Five feather levers of a toy peacock's tail must be pressed forward together by one coil spring, and this part lies between spring and levers. It slides 4 mm on a fixed ABS shaft, 4 mm thick at its root and slightly tapered. From the plane of the levers' pivots, which stand 13 mm from the shaft's axis, the levers' round 2.6 mm tips lie 6 mm from that axis and move from 2 mm ahead to 2 mm behind; each lever narrows from 3.4 mm at its pivot to 1.3 mm at its tip. The spring (7.2 mm outside, 0.45 mm wire, 5 working coils) rests on a roof 10 mm behind the plane and pushes with 0.9 to 2 N. A child may pull a single feather further open. The run is 100,000 a year.

The danger is tilting: one pulled feather loads the plate 6 mm off its axis, and 6.7 mm once it is pulled as far as the hub allows. A bare 1 mm disc would jam on the shaft. A 4 mm hub behind it gives about 4.7 mm of guidance, and with a friction of 0.25 the plate still slides, since 2 × 0.25 × 6 / 4.7 = 0.64 stays below 1. At the far end of the pull the 0.3 mm chamfer on the shaft's end leaves 4.4 mm of guidance, and 2 × 0.25 × 6.7 / 4.4 = 0.76 is still below 1.

The hub does two more jobs. At 5.9 mm across it centres the spring, whose inside is 6.3 mm. It also meets the roof after 1.7 mm of travel beyond fully spread, when the spring is still 4 mm long and not yet solid (3.2 mm).

The disc has a radius of 6.9 mm. That covers the lever tips' contact, while at 7.5 mm it would touch the levers' flanks when the tail is folded.

PA6 slides well on the ABS shaft. The bore is 4.1 mm at its tightest and chamfered at the front. All of the part lies in one mould half, gated at the rim.

The part in OpenSCAD (millimetres):

```openscad
// Spring plate. z runs backward along the shaft from the disc's front face, which lies 3.3 mm behind the pivots' plane when the tail is spread.

$fn = 96;

PLATE_R = 6.9;
PLATE_T = 1;
HUB_D = 5.9;
SPRING_PLATE_HUB = 4;
GUIDE_D = 4;

hub = SPRING_PLATE_HUB;

bore = (GUIDE_D + 0.1) / 2;

rotate_extrude()
    polygon([
        [bore + 0.3, 0],
        [PLATE_R, 0],
        [PLATE_R, PLATE_T],
        [HUB_D / 2 + 0.05, PLATE_T],
        [HUB_D / 2, PLATE_T + hub],
        [bore, PLATE_T + hub],
        [bore + 0.05, 0.3]
    ]);
```
